Design the front knob of a block plane. The forefinger rests on it during the cut, and turning it clamps the mouth setting. Datum: the top of the lever beneath it, on the knob's axis.

- A steel 1/4-20 stud is fixed in the knob. Its knurled end stands 5.5 mm above the datum.
- The knob bears on a flat steel lever, on both sides of a 6.7 mm slot; the metal round the slot is 13 mm wide overall.
- A rivet head 0.9 mm high and 3.8 mm across comes as near as 12.7 mm between axes.
- The tip of the lever's finger tab comes as near as 23.5 mm to the axis and must stay reachable.
- The finger presses down with 80 N. Fingers alone tighten and slacken the knob, often damp or dusty.
- 20,000 a year.

Brass C360 turns quickly from bar and does not rust under damp fingers, so the knob needs only polishing.

The rim is 22 mm across, which leaves about 12 mm of the lever's end in reach. It carries 72 straight ribs for grip. Below it the knob narrows to an 11.5 mm neck, which bears 2.4 mm wide on each side of the slot and stays within the 13 mm of metal. The neck and the cove above it also carry the rim over the rivet head.

The top has a 19 mm dish, 3 mm deep, where the fingertip settles. A 6.3 mm bore, 5.5 mm deep, takes the stud's knurl as a press fit and leaves 2 mm of brass under the dish. The knob is 10.5 mm high.

The model, in CadQuery:

```python
"""Knob."""

from math import radians, tan
import cadquery as cq

KNOB_D, KNOB_H, KNOB_RIM, NECK_D, NECK_H, DISH_D, DISH_DEPTH, DISH_FLAT = 22, 10.5, 3.8, 11.5, 2.5, 19, 3, 4
STUD_GRIP = 5.5
STUD_SEAT_D = 6.3
KNURL_MODULE = 0.3
KNURL_ANGLE = 25
KNOB_RIBS = 72


def knurl(ribs, bottom, top):
    """The grooves of a straight cut knurl."""
    flank = 0.06 + 0.7 * tan(radians(KNURL_ANGLE))
    groove = (
        cq.Workplane("XY", origin=(0, 0, bottom))
        .polyline([(0, 0.06), (0, -0.06), (0.7, -flank), (0.7, flank)])
        .close()
        .extrude(top - bottom)
        .val()
    )
    return (
        cq.Workplane("XY")
        .polarArray(KNURL_MODULE * (ribs - 2.5) / 2, 0, 360, ribs)
        .eachpoint(lambda loc: groove.moved(loc))
    )


def knob_outline():
    r, seat, rim, dish = KNOB_D / 2, STUD_SEAT_D / 2, KNOB_H - KNOB_RIM, KNOB_H - DISH_DEPTH
    return (
        cq.Workplane("XZ")
        .moveTo(DISH_FLAT / 2, dish)
        .lineTo(0, dish)
        .lineTo(0, STUD_GRIP)
        .lineTo(seat, STUD_GRIP)
        .lineTo(seat, 0)
        .lineTo(NECK_D / 2, 0)
        .lineTo(NECK_D / 2, NECK_H)
        .radiusArc((r - 0.8, rim - 0.4), 5)
        .lineTo(r, rim)
        .lineTo(r, KNOB_H - 0.4)
        .lineTo(r - 0.4, KNOB_H)
        .lineTo(DISH_D / 2, KNOB_H)
        .radiusArc((DISH_FLAT / 2, dish), 15)
        .close()
    )


knob = knob_outline().revolve(360, (0, 0, 0), (0, 1, 0))
knob = knob.cut(knurl(KNOB_RIBS, 0, KNOB_H))

result = knob
```
